The lift of a crawler's arm is a motor-driven screw that swings on a pivot at its rear. This is its sealed housing; 12 a year, sea water to 150 m.

All from the pivot's axis, going forward:
- Pivot: two 8 mm shoulder screws with M6 x 11 threads enter from both sides, between clevis cheeks 40 apart.
- Motor: 22 diameter, 86 long, its front face at 138. The shaft stands out by 9.5; pilot 12, three M2 screws on a 17 mm circle.
- Screw shaft: two 6901 bearings (24 x 6), starting 6 and 15 ahead of the motor's face. A cap with a 1.5 mm O-ring closes the front at 162, on four M3 screws at ±17 and ±11.5.
- One 7/16-20 UNF socket in one side, at 45.

The screw pushes and pulls with up to 540 N. The motor must be replaceable.

Thrust runs from the bearings at the front to the pivot at the rear, so I want one stiff piece between them. It is milled from a 6061 block, 46 wide and 33 high, with a 38 mm lug at the rear that leaves 1 mm to each clevis cheek.

The room is open on top for a lid. It is 108 long, because the motor with its shaft needs 95.5 to drop in behind its seat before it slides forward. The space left behind it takes the plug's wires.

The solid nose, 24 long, has the bearing bore, the motor's pilot and the step for the cap's O-ring on one axis.

Walls are 8 mm, enough for the socket's thread. The 5.5 mm floor sees 1.5 x 30² / (2 x 5.5²) = 22 MPa at depth. Beside the lid's seal groove only 4.5 mm of wall remains, so the side screws are M2.5; M3 screws hold the ends.

The part in build123d (millimetres):

```python
"""Actuator box. The origin is on the pivot's axis; forward is -y, and the lid lies toward +z."""

from functools import cache
from math import cos, radians, sin, tan
from build123d import *

X, Y, Z = Vector(1, 0, 0), Vector(0, 1, 0), Vector(0, 0, 1)
CUT = Mode.SUBTRACT
PITCH = {2: 0.4, 2.5: 0.45, 3: 0.5, 4: 0.7, 5: 0.8, 6: 1, 8: 1.25, 11.11: 1.27, 24: 1.5}
CLEARANCE = {2: 2.4, 2.5: 2.9, 3: 3.4, 4: 4.5, 5: 5.5, 6: 6.6}
COUNTERBORE = {2: 4.4, 2.5: 5, 3: 6, 4: 8, 5: 9.5, 6: 11}
PORT = 11.11  # 7/16-20 UNF port of a wet-mate bulkhead socket
LEAD_IN = 0.5
PIVOT_THREAD = 11  # of an ISO 7379 shoulder screw, 8 with M6
GROOVE_W = 3.4
GROOVE_D = 2.05
GROOVE_LAND = 2
THIN_W = 2
THIN_D = 1.15
THIN_LAND = 1.5
MOTOR_PCD, MOTOR_PILOT = 17, 12  # face of the 22 mm gearmotors
BOX_X = 23
BOX_Z = (-17, 16)
BOX_Y = (-162, -18)
LUG_X = 19
LUG_END = 14
BOX_ROOM_X = 15
BOX_ROOM_Y = (-138, -30)
BOX_FLOOR = -11.5
BOX_PORT_Y = -45
BOX_LID_SCREWS = [(x, y) for x in (-15, 15) for y in (-147, -22.5)]
BOX_REAR_SCREW = (0, -22.5)
BOX_SIDE_SCREWS = [(x, y) for x in (-20.7, 20.7) for y in (-120, -72)]
NOSE_L = 24
NOSE_SCREWS = [(x, y) for x in (-17, 17) for y in (-11.5, 11.5)]


def polar(r, count, start=0):
    """Points evenly spaced on a circle."""
    return [(r * cos(radians(start + 360 * k / count)), r * sin(radians(start + 360 * k / count))) for k in range(count)]


def at_z(z, points):
    return [(x, y, z) for x, y in points]


def shape(*corners):
    """A flat face from corners (x, y), or (x, y, radius) where they are rounded."""
    face = Face(Wire.make_polygon([c[:2] for c in corners]))
    for x, y, r in (c for c in corners if len(c) > 2 and c[2]):
        face = face.fillet_2d(r, [face.vertices().sort_by_distance((x, y, 0))[0]])
    return face if face.normal_at().Z > 0 else -face


def panel(x0, x1, y0, y1, r=0):
    return shape((x0, y0, r), (x1, y0, r), (x1, y1, r), (x0, y1, r))


def grown(face, by):
    return Face(face.outer_wire().offset_2d(by))


def seal_groove(room, plane, land=GROOVE_LAND, width=GROOVE_W, depth=GROOVE_D):
    """An O-ring's groove round a room, sunk against the plane's normal (along it, if the depth is negative)."""
    with BuildSketch(plane) as band:
        add(grown(room, land + width))
        add(grown(room, land), mode=CUT)
    extrude(band.sketch, -depth, mode=CUT)


def hole_body(d, depth, kind, through, head, sink):
    """The room of one hole, along +z from its mouth."""
    r, top = d / 2, head[1] if head else 0
    outline = [(0, 0)] + ([(head[0] / 2, 0), (head[0] / 2, top)] if head else [])
    mouth = sink / 2 if sink else r + LEAD_IN if kind == "seat" else r
    outline += [(mouth, top), (r, top + mouth - r)] if mouth > r else [(r, top)]
    outline.append((r, depth))
    if not through and kind in ("tap", "ream"):
        r, depth = (r - PITCH[d] / 2, depth + 1.6 * PITCH[d]) if kind == "tap" else (r - 0.1, depth + 0.6)
        outline += [(r, outline[-1][1]), (r, depth)]
    outline.append((0, depth if through or kind in ("seat", "flat") else depth + r * tan(radians(20))))
    return Solid.revolve(Plane.XZ * shape(*outline), 360, Axis.Z)


def hole(points, way, d, depth, kind="drill", through=False, head=None, sink=0):
    """Holes from these points into the piece. kind: drill, flat (flat-bottomed), tap, ream or seat (bored, with a lead-in)."""
    room = hole_body(d, depth, kind, through, head, sink)
    add([Plane(p, z_dir=way) * room for p in points], mode=CUT, clean=False)


def clear(m, points, way, depth, sunk=False, bore=0):
    """Clearance holes for a screw: plain, countersunk, or counterbored so deep."""
    hole(points, way, CLEARANCE[m], depth, through=True, head=(COUNTERBORE[m], bore) if bore else None, sink=2.24 * m if sunk else 0)


def tapped(m, points, way, depth, through=False):
    hole(points, way, m, depth, "tap", through)


def box_room():
    return panel(-BOX_ROOM_X, BOX_ROOM_X, *BOX_ROOM_Y, 3.5)


def nose_bore(plane):
    """Bearing bore, seal step and motor screws of the lift; the plane is the motor's face."""
    spots, back = lambda z, points: [plane.from_local_coords((x, y, z)) for x, y in points], -plane.z_dir
    hole(spots(NOSE_L, [(0, 0)]), back, 28.5, THIN_D, "flat")
    hole(spots(NOSE_L - THIN_D, [(0, 0)]), back, 24, NOSE_L - THIN_D - 6, "seat")
    hole(spots(6, [(0, 0)]), back, MOTOR_PILOT + 0.1, 6, through=True, head=(21.5, 3))
    clear(2, spots(3, polar(MOTOR_PCD / 2, 3, 90)), back, 3)
    tapped(3, spots(NOSE_L, NOSE_SCREWS), back, 8)


BOX_MOTOR = Plane((0, BOX_ROOM_Y[0], 0), x_dir=X, z_dir=-Y)


@cache
def make_actuator_box():
    with BuildPart() as box:
        with BuildSketch(Plane.XY.offset(BOX_Z[0])):
            add(panel(-BOX_X, BOX_X, *BOX_Y, 2))
        extrude(amount=BOX_Z[1] - BOX_Z[0])
        with BuildSketch(Plane.XY.offset(BOX_Z[0] + 5)):
            add(panel(-LUG_X, LUG_X, BOX_Y[1] - 4, LUG_END, 2))
        extrude(amount=BOX_Z[1] - BOX_Z[0] - 7)
        with BuildSketch(Plane.XY.offset(BOX_Z[1])):
            add(box_room())
        extrude(amount=BOX_FLOOR - BOX_Z[1], mode=CUT)
        seal_groove(box_room(), Plane.XY.offset(BOX_Z[1]), THIN_LAND, THIN_W, THIN_D)
        nose_bore(BOX_MOTOR)
        tapped(3, at_z(BOX_Z[1], BOX_LID_SCREWS + [BOX_REAR_SCREW]), -Z, 7)
        tapped(2.5, at_z(BOX_Z[1], BOX_SIDE_SCREWS), -Z, 7)
        tapped(PORT, [(BOX_X, BOX_PORT_Y, 0)], -X, BOX_X - BOX_ROOM_X, through=True)
        for s in (-1, 1):
            tapped(6, [(s * LUG_X, 0, 0)], -s * X, PIVOT_THREAD + 2)
    return box.part


result = make_actuator_box()
```
